A stainless bellows separates the air round a pump's shaft from the vacuum outside it. Its fixed end needs a ring that joins it tightly to the aluminium housing.

- Datum: the housing's flat face on the shaft axis, z pointing toward the bellows.
- A hub 78 mm across rises from this face and centres the ring. The face is machined to 138 mm across.
- An O-ring, 114 × 3 mm, lies in a groove in the face, between radii of 57 and 61 mm.
- Six M5 screws come through the housing from behind on a 46.5 mm radius and reach z = 10.7.
- A 4 mm dowel on the same radius, midway between two screws, stands 6 mm proud.
- Bellows: 316L, 110 mm inside, 135 mm outside, five plies of 0.12 mm. Its end fold starts at z = 8.5.
- The bellows keeps a scroll from turning; allow 3.5 N·m of twist.
- 4,000 a year, clean enough for vacuum.

The hard part of this joint is welding a bellows only 5 × 0.12 = 0.6 mm thick to a solid ring. A thick edge would draw the heat away while the plies burned through. The ring therefore carries a lip 0.8 mm thick and 2.5 mm high, flush with the bellows' 135 mm edge, so both sides melt together. 304L welds well to 316L and needs no coating in the vacuum.

The ring is turned, since nearly every surface is round about one axis. It is 136 mm across and 6 mm thick. The flat rear face closes the housing's O-ring groove.

The six holes are tapped in the ring itself, because the screws arrive from behind. Six millimetres gives M5 more than one diameter of thread. They can go right through: they lie inside the O-ring, with air at both ends.

The bore clears the hub by 0.03 mm all round, and a 0.8 mm lead-in helps it on. A reamed dowel hole fixes the angle; the twist puts only 3,500 / 46.5 = 75 N on the pin.

The part in build123d (millimetres):

```python
"""Rear flange."""

from math import cos, radians, sin
from build123d import *

HUB_R = 39
BELLOWS_R = (55, 67.5)
REAR_RING = (68, 6)
LIP_R, LIP_H = (BELLOWS_R[1] - 0.8, BELLOWS_R[1]), 2.5  # a lip, about as thick as the bellows' plies together, lies flush with its last fold and takes the edge weld


def polar(r, angle, centre=(0, 0)):
    return centre[0] + r * cos(radians(angle)), centre[1] + r * sin(radians(angle))


def bolt_circle(r, count, start=0):
    return [polar(r, start + 360 * k / count) for k in range(count)]


REAR_SCREWS = bolt_circle(46.5, 6)
REAR_DOWEL = polar(46.5, 90)
PITCHES = {3: 0.5, 4: 0.7, 5: 0.8, 6: 1, 8: 1.25}


def turned(profile, axis=Axis.Z):
    """A solid of revolution: (r, z) points about Z, or (r, x) points about X."""
    with BuildPart() as part:
        with BuildSketch(Plane.XZ if axis == Axis.Z else Plane.YX):
            with BuildLine():
                Polyline(profile, close=True)
            make_face()
        revolve(axis=axis)
    return part.part


def hole(at, along, d, depth, tap=0, ream=False, sink=0):
    """A drilled hole; tap is the depth of its thread, sink the diameter of its countersink."""
    return {"at": tuple(at), "along": tuple(along), "d": d, "depth": depth, "tap": tap, "ream": ream, "sink": sink}


def drilled(holes):
    """What the drills, taps and reamers take out."""
    cuts = []
    for h in holes:
        r, core = h["d"] / 2, (h["d"] - PITCHES[h["d"]] if h["tap"] else h["d"]) / 2
        thread = [(r, h["tap"]), (core, h["tap"])] if h["tap"] else []
        mouth = [(h["sink"] / 2 + 0.5, -0.5), (r, h["sink"] / 2 - r)] if h["sink"] else [(r, -0.5)]
        cuts.append(Plane(h["at"], z_dir=h["along"]).location * turned([(0, -0.5), *mouth, *thread, (core, h["depth"]), (0, h["depth"] + 0.6 * core)]))
    return cuts


def ring(r0, r1, x0, x1):
    return [(r0, x0), (r1, x0), (r1, x1), (r0, x1)]


REAR_RING_HOLES = [*[hole((*p, 0), (0, 0, 1), 5, 10, 8) for p in REAR_SCREWS], hole((*REAR_DOWEL, 0), (0, 0, 1), 4.02, 9, ream=True, sink=6)]
REAR_BORE, LEAD_IN = HUB_R + 0.03, 0.8


def flange(bore, radius, thickness, holes):
    """A ring with its sealing face at z = 0 and its weld lip on top."""
    with BuildPart() as part:
        add(turned([(bore + LEAD_IN, 0), (radius, 0), (radius, thickness), (bore, thickness), (bore, LEAD_IN)]))
        add(turned(ring(*LIP_R, thickness, thickness + LIP_H)))
        add(drilled(holes), mode=Mode.SUBTRACT)
    return part.part


result = flange(REAR_BORE, *REAR_RING, REAR_RING_HOLES)
```
